- Ends a carbon rod in a delta robot and lets it tilt without play. Every gram here is accelerated at 4 g.
- Origin at the pivot, with the rod leaving square to it.
- Between the ears: a flat tongue 4.2 mm thick with a 7 mm round eye. It comes in from the side, square to both pivot and rod at no tilt. Behind the eye it is 6 mm wide, and it stays flat to 12 mm from the pivot, where it begins to thicken into a 6 mm round shaft.
- Two flanged bearings, 6.35 mm outside, flanges 7.52 x 0.79 mm, outer rings 2.78 mm wide in all. Their flanges' inner faces stand 4.5 mm each side of the middle. One outer ring is pressed in; the other must slide while it is bonded.
- A wave washer, 0.45 mm high when fitted, pushes under the sliding bearing's flange.
- Rod: tube of 6 mm with a 4 mm bore, its end 18.25 mm from the pivot.
- Rod force 50 N, either way; tilt 52° each way.
- Dry indoor air; 1,440 a year.

A pressed bearing needs a hard, thin ear, so the fork is milled from 7075. The slot is 5 mm wide and ends 14 mm from the pivot, to let the tongue tilt. At 52° the tongue's edge reaches 11.3 mm toward the rod before it leaves the ears, and the slot keeps its full width to 11.5 mm.

One ear is 2 mm thick, which the pressed bearing fills. The other is 1.55 mm, because the washer takes the remaining 0.45 mm under its flange. The seats differ to match: 6.33 mm held to H6 for the press, and 6.37 mm for the ring that slides and cures. If the thin ear alone took 50 N, the metal beside its seat would see about 9 MPa.

The body is 10 mm wide and tapers at 30° to a 6.5 mm end, close to the tube's size. A 3.85 mm spigot, 12 mm long, is bonded into the tube with 0.075 mm of adhesive all round. With the gap and the lead-in taken off, 11.25 mm of it bonds. Over 136 mm² this carries 50 / 136 = 0.37 MPa.

CAD program (build123d, mm):

```python
"""Fork. The pivot is at the origin, along x; the rod leaves along z. The ear on the side -x takes the wave washer."""

import math
from build123d import *

LEAD, SMALL_LEAD = 0.5, 0.3  # lead-in chamfers of bores, spigots and shaft ends
FORK_T, FORK_W, FORK_L, FORK_END = 9, 10, 18, 6.5
FORK_TAPER = 30  # the flank of a chamfer cutter
FORK_GAP, FORK_SLOT = 5, 14
WAVE_SET = 0.45
PIVOT_SLIP = 6.37
THIN_EAR = FORK_T / 2 - WAVE_SET  # the face that the washer lies on
PIVOT_SEAT = 6.33
SPIGOT_D, SPIGOT_L = 3.85, 12  # bonded in the carbon tube
X = Vector(1, 0, 0)
Z = Vector(0, 0, 1)
DOWN = (Align.CENTER, Align.CENTER, Align.MAX)


def seat(point, out=Z, across=None):
    """A place on a face, with its z pointing out of the material."""
    return Plane(origin=point, x_dir=across, z_dir=out).location


def drill(d, deep):
    Cylinder(d / 2, deep, align=DOWN, mode=Mode.SUBTRACT)


def lead_in(d, size=LEAD):
    Cone(d / 2, d / 2 + size, size, align=DOWN, mode=Mode.SUBTRACT)


def turned(*points, mode=Mode.ADD):
    """Revolves the (radius, z) outline about z."""
    revolve(Face(Wire.make_polygon([(r, 0, z) for r, z in points])), Axis.Z, mode=mode)


wide, thick, end = FORK_W / 2, FORK_T / 2, FORK_END / 2
waist = lambda half: FORK_L - (half - end) / math.tan(math.radians(FORK_TAPER))
with BuildPart() as fork:
    with BuildSketch(Plane.YZ):
        Polygon((-wide, 0), (wide, 0), (wide, waist(wide)), (end, FORK_L), (-end, FORK_L), (-wide, waist(wide)), align=None)
        Circle(wide)
    extrude(amount=thick, both=True)
    with BuildSketch(Plane.XZ):
        Polygon((-THIN_EAR, -FORK_W), (thick, -FORK_W), (thick, waist(thick)), (end, FORK_L), (-end, FORK_L), (-THIN_EAR, waist(THIN_EAR)), align=None)
        SlotOverall(2 * FORK_SLOT, FORK_GAP, rotation=90, mode=Mode.SUBTRACT)
    extrude(amount=FORK_W, both=True, mode=Mode.INTERSECT)
    turned((0, FORK_L), (SPIGOT_D / 2, FORK_L), (SPIGOT_D / 2, FORK_L + SPIGOT_L - LEAD), (SPIGOT_D / 2 - LEAD, FORK_L + SPIGOT_L), (0, FORK_L + SPIGOT_L))
    for face, way, d in ((thick, X, PIVOT_SEAT), (THIN_EAR, -X, PIVOT_SLIP)):
        with Locations(seat(way * face, way)):
            drill(d, face)
            lead_in(d, SMALL_LEAD)

result = fork.part
```
